This is the visible brass-coloured cover of a desk lamp's base, a stepped dome over an iron weight. Datum: the table and the lamp's axis, in mm.
- The weight's outline runs through radius/height 70.5/2, 70.5/11.5, 56.5/13, 52/30 (rounded 26), 33/35, 30/42.5, 15/46.5 and 9/60. Stay 2 mm clear of it, except on its flat crown at 60.
- A collar 19 mm across presses on top with 2500 N, and an M8 tail passes through on the axis.
- Hide the weight down to its underside, but don't touch the table.
- At most 170 mm across.
- It carries no other load. It is handled and dusted in dry rooms.
- 1,000 a year.

The cover is only pinched between collar and crown, so thin sheet is enough: 0.6 mm brass C260, which forms well and takes a polish. A round stepped shape at 1,000 a year suits spinning over a mandrel, with no press tools.

Spinning sets the rules for the outline. The diameter never shrinks toward the rim, so the shell comes off its mandrel. The thickness stays the same, and no bend is tighter than 1.2 mm on its inner side, twice the sheet.

The flat top is about 22 mm wide, so the collar lies fully on it, with an 8.2 mm hole for the tail. The steps and ledge follow the weight. The bottom edge turns outward into a lip, which gives a blunt, stiffer rim about 150 mm across. It ends 0.8 mm above the table, below the weight's underside.

CAD program (FreeCAD, mm):

```python
"""Base shell."""

import FreeCAD as App
import Part
from FreeCAD import Vector

CROWN_Z = 60
BASE_T, TAIL_HOLE = 0.6, 8.2
BASE_PROFILE = [(TAIL_HOLE / 2, CROWN_Z, 0), (12, CROWN_Z, 1.5), (17, 50.5, 9), (25, 49, 1.2), (25.5, 46.5, 1.8), (33, 44.5, 9),
                (35.5, 37.5, 1.8), (54, 32.5, 28), (59.5, 17, 1.8), (62, 16.5, 1.2), (63, 15.3, 1.8), (72.5, 14.5, 1.5),
                (72.5, 2, 1.8), (74.5, 0.8, 0)]


def outline(profile, offset=0):
    """Points of the rounded profile, moved to its left by offset: start, three per corner arc, end."""
    corners = [Vector(x, 0, z) for x, z, _ in profile]
    normals = []
    for p, q in zip(corners, corners[1:]):
        d = (q - p).normalize()
        normals.append(Vector(-d.z, 0, d.x))

    points = [corners[0] + normals[0] * offset]
    for corner, (_, _, radius), n1, n2 in zip(corners[1:-1], profile[1:-1], normals, normals[1:]):
        r = radius if n1.cross(n2).y < 0 else -radius  # positive for a left turn
        centre = corner + (n1 + n2) * (r / (1 + n1.dot(n2)))
        points += [centre - n * (r - offset) for n in (n1, (n1 + n2).normalize(), n2)]
    points.append(corners[-1] + normals[-1] * offset)
    return points


def draw(points):
    """Lines and corner arcs through an outline."""
    edges = []
    start = points[0]
    for i in range(1, len(points) - 1, 3):
        edges.append(Part.LineSegment(start, points[i]).toShape())
        edges.append(Part.Arc(points[i], points[i + 1], points[i + 2]).toShape())
        start = points[i + 2]
    edges.append(Part.LineSegment(start, points[-1]).toShape())
    return edges


profile = BASE_PROFILE
thickness = BASE_T

inner = outline(profile)
outer = outline(profile, thickness)[::-1]

section = draw(inner)
section.append(Part.LineSegment(inner[-1], outer[0]).toShape())
section += draw(outer)
section.append(Part.LineSegment(outer[-1], inner[0]).toShape())

result = Part.Face(Part.Wire(section)).revolve(Vector(0, 0, 0), Vector(0, 0, 1), 360)
Part.show(result)
```
